A robot's fork turns ±90° on a crossed-roller ring above a fixed steel table. Its motor, riding on the fork, pulls itself round a toothed wheel that stays still. Design that wheel, which also carries the ring. Datum: slew axis, z up from the table's top.

- Ring's lower face at z = 30. Inner ring: bore 80, ten M5 threads on a 97 circle; its outer ring, from about 124 across, turns.
- Screws come up through the 9.5 mm table.
- Belt: HTD 8M, 15 wide, centred at z = 16, from a flanged 22-tooth pinion; ratio 4:1. The belt is already on the fork when the fork is lowered into place.
- Belt torque up to 65 N m; tilting moment 350 N m with a tote held out.
- Cables pass up the middle and need a 60 mm way.
- 300 a year.

The ratio asks for 88 teeth, so the rim is 222.7 mm across. At that size steel would be needlessly heavy on a lift, so I turn the wheel from a slug of 6061-T6, then mill the teeth and drill the holes.

Wheel and pedestal are one piece. Ten M5 screws pass through table and wheel into the inner ring, and clamp all three. The tilting moment adds at most about 4 x 350 / (10 x 0.097) = 1.4 kN to a screw.

The rim is 17 mm wide, from z = 7.5 to 24.5, and has no flanges, so the belt drops over it with the fork. The pinion's flanges keep the belt in line. At 65 N m the belt pulls 65 / 0.112 = 580 N.

Above the rim a 112 mm boss touches only the inner ring and leaves 5.5 mm under the turning one. A 3 mm spigot, 0.04 under 80, centres the ring. The bore is 66 mm, with 1 mm chamfers for the cables.

CAD program (FreeCAD, mm):

```python
"""Slew pulley. Fixed on the table, and the pedestal of the slew ring; the fork's pulley walks round it."""

import math
import FreeCAD as App
import Part
from FreeCAD import Vector

CLEAR = {3: 3.4, 4: 4.5, 5: 5.5, 6: 6.6, 8: 9, 10: 11, 12: 13.5, 16: 17.5}  # ISO 273 clearance holes
SLEW_RING = (80, 165, 22, 124, 97, 148, 10)  # crossed roller ring: bore, outside, width, rollers, hole circles, holes
SLEW_TEETH = 88
SLEW_PULLEY_H, SLEW_RIM, SLEW_BORE, SLEW_BOSSES, SLEW_SPIGOT = 30, (7.5, 24.5), 66, (150, 112), 3
BELT_8M = (8, 0.686, 1.55, 3.2, 4.8, 2.4)
GROOVE_8M = (5.2, 3.5)


def polar(r, degrees, centre=(0, 0)):
    return centre[0] + r * math.cos(math.radians(degrees)), centre[1] + r * math.sin(math.radians(degrees))


def ring_of(d, count, start=0):
    return [polar(d / 2, start + 360 * k / count) for k in range(count)]


def turned(profile):
    """Revolves corners (radius, z) about the z axis."""
    points = [Vector(r, 0, z) for r, z in profile]
    face = Part.Face(Part.makePolygon(points + points[:1]))
    return face.revolve(Vector(0, 0, 0), Vector(0, 0, 1), 360)


def pitch_radius(form, teeth):
    return form[0] * teeth / (2 * math.pi)


SLEW_PULLEY_R = pitch_radius(BELT_8M, SLEW_TEETH) - BELT_8M[1]

bore, low, high, spigot = SLEW_BORE / 2, SLEW_BOSSES[0] / 2, SLEW_BOSSES[1] / 2, SLEW_RING[0] / 2 - 0.02
top, (width, depth) = SLEW_PULLEY_H + SLEW_SPIGOT, GROOVE_8M
pulley = turned([(bore + 1, 0), (low, 0), (low, SLEW_RIM[0]), (SLEW_PULLEY_R, SLEW_RIM[0]), (SLEW_PULLEY_R, SLEW_RIM[1]), (high, SLEW_RIM[1]), (high, SLEW_PULLEY_H),
                 (spigot, SLEW_PULLEY_H), (spigot, top - 0.5), (spigot - 0.5, top), (bore + 1, top), (bore, top - 1), (bore, 1)])

# belt groove with a round bottom, open to the outside
bottom = SLEW_PULLEY_R - depth
inner, outer = bottom + width / 2, SLEW_PULLEY_R + 1
a, b = Vector(inner, width / 2, 0), Vector(inner, -width / 2, 0)
c, d = Vector(outer, -width / 2, 0), Vector(outer, width / 2, 0)
outline = Part.Wire([
    Part.Arc(a, Vector(bottom, 0, 0), b).toShape(),
    Part.LineSegment(b, c).toShape(),
    Part.LineSegment(c, d).toShape(),
    Part.LineSegment(d, a).toShape(),
])
groove = Part.Face(outline).extrude(Vector(0, 0, SLEW_PULLEY_H))

cutters = [groove.rotated(Vector(0, 0, 0), Vector(0, 0, 1), 360 * k / SLEW_TEETH) for k in range(SLEW_TEETH)]
cutters += [Part.makeCylinder(CLEAR[5] / 2, SLEW_PULLEY_H, Vector(x, y, 0)) for x, y in ring_of(SLEW_RING[4], SLEW_RING[6])]

result = pulley.cut(cutters)
Part.show(result)
```
